Between a robot's arm housing and its wrist sits this hollow piece. From its rear face, on the forearm's axis: the housing has a 56 mm bore and eight M8 threads on a 74 mm circle. A reducer, 115 mm across, seats 203 mm in front with a 90 mm pilot and twelve M4 on 102 mm. The reducer and the 113 mm adapter turning ahead of it need shielding as far as 239 mm. Drive tubes of 30 mm pass through, and the outer one goes in from the front with its 44.6 mm pulley already on.

On top, 164 mm along and 62 mm above the axis, a cable holder sits on a flat 56 × 30 mm face with two M6, 20 mm apart along the axis. Design for 1.6 kN across the wrist centre, 394 mm from the rear face, with 110 N m of twist. It is washed down, it should be light, and we make 400 a year.

A tapering hollow body with a pad on one side is a natural sand casting, and A356 in T6 keeps it light. The outside narrows from 120 mm at the rear to 106 at the waist and swells to 126 at the front, where a skirt with a 116 mm bore covers the reducer and the adapter.

The waist wall is 7 mm. There the load's lever is 254 mm, so 1,600 × 254 / 50,600 mm³ is about 8 MPa. Casting and stiffness set the wall, not strength.

Both ends are finished on a lathe, so that the 56 mm spigot and the 90 mm pilot share one axis. The 90 mm bore is also the way in for the rear screws: their heads reach 87 mm across, so they pass and are tightened from the front on a 14 mm floor. The floor's 46 mm hole lets the pulley through. The pad stands proud of the waist, and its M6 threads end inside the metal, so no water gets in through them.

CAD program (FreeCAD, mm):

```python
"""Forearm tube. z runs forward along its axis from the rear face, and its top, with the pad, looks along -Y."""

import math
import FreeCAD as App
import Part
from FreeCAD import Vector

Y, Z = Vector(0, 1, 0), Vector(0, 0, 1)
PITCH = {4: 0.7, 6: 1}

FOREARM = 860
WAVE_PCD, WAVE_SCREWS, WAVE_M, WAVE_PILOT = 102, 12, 4, 90  # high-torque strain wave unit 25, axes 4 and 5
ARM_FRONT = -466
FRONT_PILOT, FRONT_PCD = 56, 74
A4_SEAT = 191  # in the wrist's frame
FOREARM_SEAT = FOREARM + ARM_FRONT - A4_SEAT
FOREARM_END, FOREARM_SKIRT, FOREARM_FLOOR, FOREARM_SPIGOT, FOREARM_HOLE = FOREARM_SEAT + 36, 116, 14, 5, 46  # its skirt covers the reducer and the wrist's adapter
FOREARM_SHAPE = [(60, 0), (59, 40), (55.5, 95), (53, 140), (55, 168), (60.5, 195), (63, 218), (63, FOREARM_END)]
FOREARM_ROOM = [(42, FOREARM_FLOOR + 2.5), (42, 22), (51, 34), (48, 95), (46, 140), (46, 162), (42, 170)]  # as cored
SADDLE_X, SADDLE_Z, SADDLE_PAD, SADDLE_SCREWS = (-660, -600), 62, (56, 30), [(-10, 0), (10, 0)]  # the conduit holder's foot stands on a pad
FOREARM_PAD = Vector(0, -SADDLE_Z, ARM_FRONT - sum(SADDLE_X) / 2)


def polar(r, degrees, z=0):
    return Vector(r * math.cos(math.radians(degrees)), r * math.sin(math.radians(degrees)), z)


def ring(pcd, count, z=0, start=0):
    return [polar(pcd / 2, start + 360 * k / count, z) for k in range(count)]


def turn(points):
    """Revolves the profile (radius, height) about the z axis."""
    corners = [Vector(r, 0, z) for r, z in points]
    face = Part.Face(Part.makePolygon(corners + corners[:1]))
    return face.revolve(Vector(0, 0, 0), Z, 360)


def rounded_box(wide, high, r, centre):
    """A rounded rectangle square to Y, wide along Z and high along X."""
    a, b = high / 2 - r, wide / 2 - r
    arcs = []
    for k, (x, z) in enumerate([(a, b), (-a, b), (-a, -b), (a, -b)]):
        points = []
        for degrees in (90 * k, 90 * k + 45, 90 * k + 90):
            p = polar(r, degrees)
            points.append(centre + Vector(x + p.x, 0, z + p.y))
        arcs.append(points)
    edges = []
    for k, points in enumerate(arcs):
        edges.append(Part.Arc(*points).toShape())
        edges.append(Part.LineSegment(points[2], arcs[(k + 1) % 4][0]).toShape())
    return Part.Wire(edges)


def drill(at, out, d, depth):
    return [Part.makeCylinder(d / 2, depth, p, out * -1) for p in at]


def tap(at, out, m, depth):
    """A blind thread's tap drill goes three pitches deeper."""
    return drill(at, out, m, depth) + drill(at, out, m - PITCH[m], depth + 3 * PITCH[m])


def forearm_profile():
    """What the lathe leaves: the spigot, and from the skirt inward the reducer's seat, its pilot and the floor for the screws."""
    pilot, hole, room, rim = FRONT_PILOT / 2 - 0.01, FOREARM_HOLE / 2, WAVE_PILOT / 2, FOREARM_SHAPE[-1][0] + 3
    return [(hole, -FOREARM_SPIGOT), (pilot - 0.5, -FOREARM_SPIGOT), (pilot, 0.5 - FOREARM_SPIGOT), (pilot, 0), (rim, 0), (rim, FOREARM_END),
            (FOREARM_SKIRT / 2, FOREARM_END), (FOREARM_SKIRT / 2, FOREARM_SEAT), (room + 0.5, FOREARM_SEAT), (room, FOREARM_SEAT - 0.5), (room, FOREARM_FLOOR), (hole, FOREARM_FLOOR)]


def forearm_skin():
    points = [Vector(r, 0, z) for r, z in FOREARM_SHAPE]
    curve = Part.BSplineCurve()
    curve.interpolate(points)
    ends = Part.makePolygon([points[-1], Vector(0, 0, FOREARM_END), Vector(0, 0, 0), points[0]])
    skin = Part.Face(Part.Wire([curve.toShape()] + ends.Edges)).revolve(Vector(0, 0, 0), Z, 360)

    wide, high = SADDLE_PAD
    depth, r = 18, 8
    grow = depth * math.tan(math.radians(8))
    top = rounded_box(wide, high, r, FOREARM_PAD)
    foot = rounded_box(wide + 2 * grow, high + 2 * grow, r + grow, FOREARM_PAD + Y * depth)
    pad = Part.makeLoft([top, foot], True, True)
    return skin.fuse(pad).removeSplitter()


def forearm_room():
    return turn([(0, FOREARM_ROOM[0][1])] + FOREARM_ROOM + [(0, FOREARM_ROOM[-1][1])])


tube = forearm_skin()
tube = tube.fuse(Part.makeCylinder(FRONT_PILOT / 2, FOREARM_SPIGOT, Vector(0, 0, -FOREARM_SPIGOT)))
tube = tube.common(turn(forearm_profile()))
tube = tube.cut(forearm_room())

holes = drill(ring(FRONT_PCD, 8, FOREARM_FLOOR, 22.5), Z, 9, FOREARM_FLOOR)
holes += tap(ring(WAVE_PCD, WAVE_SCREWS, FOREARM_SEAT, 180 / WAVE_SCREWS), Z, WAVE_M, 9)
holes += tap([FOREARM_PAD + Vector(y, 0, -x) for x, y in SADDLE_SCREWS], Y * -1, 6, 10)
for hole in holes:
    tube = tube.cut(hole)

# One of two dimples that stand in line across a joint of the wrist when its axis is at zero. It ends in the drill's point.
mark_d, mark_depth = 2.5, 1.5
mark_at = Vector(0, -FOREARM_SHAPE[-1][0], FOREARM_END - 4)
mark = Part.makeCylinder(mark_d / 2, mark_depth, mark_at, Y)
mark = mark.fuse(Part.makeCone(mark_d / 2, 0, 0.3 * mark_d, mark_at + Y * mark_depth, Y))
tube = tube.cut(mark)

result = tube.removeSplitter()
Part.show(result)
```
